Closing the back of a camera head's direct drive, this part also holds its rear bearing. The housing is 108 mm across with a 96 mm bore. From its rear face inward, the bearing's front side lies at 5 mm, the stator ends at 8 mm and the turning magnets at 9 mm. Their hub, 56 mm across, turns with them and ends at 7 mm; only its 44 mm collar runs on to the bearing. The bearing is 52 mm outside, 7 mm wide, is fitted last from behind, and presses with up to 1.6 kN. The motor's lead has to come out, and a ring-shaped circuit board stands 6 mm behind on three screws at a 42 mm radius. A year takes 36.

The bearing must line up with the one in front, so the cap is turned from 6061-T6 with its spigot and bearing seat on one axis. The spigot is 95.96 mm across and 3 mm long, and centres the cap in the housing.

The flange is 4 mm thick and takes four M3 screws on a 51 mm radius. Inside them the spigot brings the thickness to 7 mm, which gives the board's three M3 screws enough thread.

The 52 mm seat opens to the rear, so the bearing goes in last. Its stop is a 1.5 mm lip with a 48 mm bore at the front. The rim round it reaches 6.5 mm into the housing, 2.5 mm short of the magnets but only 0.5 mm short of their hub, so the lip can't grow forwards. The hub's collar passes through the lip with 2 mm all round. A 9 mm hole on the 42 mm radius lets the motor's lead out behind the stator.

CAD program (build123d, mm):

```python
"""Drive cap. z = 0 is the housing's front face and z points forwards; the housing's rear face lies at z = -42."""

from build123d import *

DRIVE_D = 108
DRIVE_L = 42
BOARD_Z = -53.6
X = Vector(1, 0, 0)
Z = Vector(0, 0, 1)
ABOVE, BELOW = (Align.CENTER, Align.CENTER, Align.MIN), (Align.CENTER, Align.CENTER, Align.MAX)
HERE = Location()
CLEARANCE = {3: 3.4, 4: 4.5, 5: 5.5, 6: 6.6, 8: 9, 10: 11, 12: 13.5}
CORE = {3: 2.5, 4: 3.3, 5: 4.2, 6: 5, 8: 6.8, 10: 8.5, 12: 10.3, 16: 14}


def spots(way, *points):
    """Places on a face, with z along its outward normal and y up: a hole goes in there, and a screw's head bears there."""
    return [Location(Plane(origin=p, x_dir=X if abs(way.Z) > 0.5 else Z.cross(way), z_dir=way)) for p in points]


def ring_of(count, r, z, start=0, way=Z):
    return [Rot(0, 0, start + 360 * k / count) * spots(way, (r, 0, z))[0] for k in range(count)]


def under(places, depth):
    return [p * Pos(0, 0, -depth) for p in places]


def behind(places, depth):
    """The far ends of through holes, facing the other way."""
    return [p * Rot(180, 0, 0) for p in under(places, depth)]


def drilled(places, d, depth, point=False):
    with Locations(*places):
        Cylinder(d / 2, depth, align=BELOW, mode=Mode.SUBTRACT)
    if point:
        with Locations(*behind(places, depth)):
            Cone(d / 2, 0, 0.3 * d, align=ABOVE, mode=Mode.SUBTRACT)


def cleared(places, m, depth, sunk=False, below=0):
    """Clearance holes for screws of size m, plain or countersunk; below: how far the head lies under the face."""
    drilled(places, CLEARANCE[m], depth)
    if sunk:
        with Locations(*places):
            Cone(0.42 * m, 1.12 * m + below, 0.7 * m + below, align=BELOW, mode=Mode.SUBTRACT)


def tapped(places, m, depth, blind=False):
    drilled(places, m, depth)
    if blind:
        drilled(places, CORE[m], depth + 2 * (m - CORE[m]), point=True)


def turned(*profile, mode=Mode.ADD, at=HERE):
    """A body of revolution about z from (radius, z) corners."""
    add(at * Solid.revolve(Face(Wire.make_polygon([(r, 0, z) for r, z in profile])), 360, Axis.Z), mode=mode)


DRIVE_CAP_SCREWS = ring_of(4, 51, -DRIVE_L - 4, 45, -Z)
MOTOR_LEAD_PORT = ring_of(1, 42, -DRIVE_L - 4, 270, -Z)
BOARD_SCREWS = ring_of(3, 42, BOARD_Z, 90, -Z)

with BuildPart() as p:
    z = -DRIVE_L
    turned((26.4, z - 4), (DRIVE_D / 2, z - 4), (DRIVE_D / 2, z), (47.98, z), (47.98, z + 2.5), (47.5, z + 3), (30, z + 3), (30, z + 6.5), (24, z + 6.5), (24, z + 5), (26, z + 5), (26, z - 3.6))
    cleared(DRIVE_CAP_SCREWS, 3, 4)
    tapped(under(BOARD_SCREWS, 7.6), 3, 7)
    drilled(MOTOR_LEAD_PORT, 9, 7)

result = p.part
```
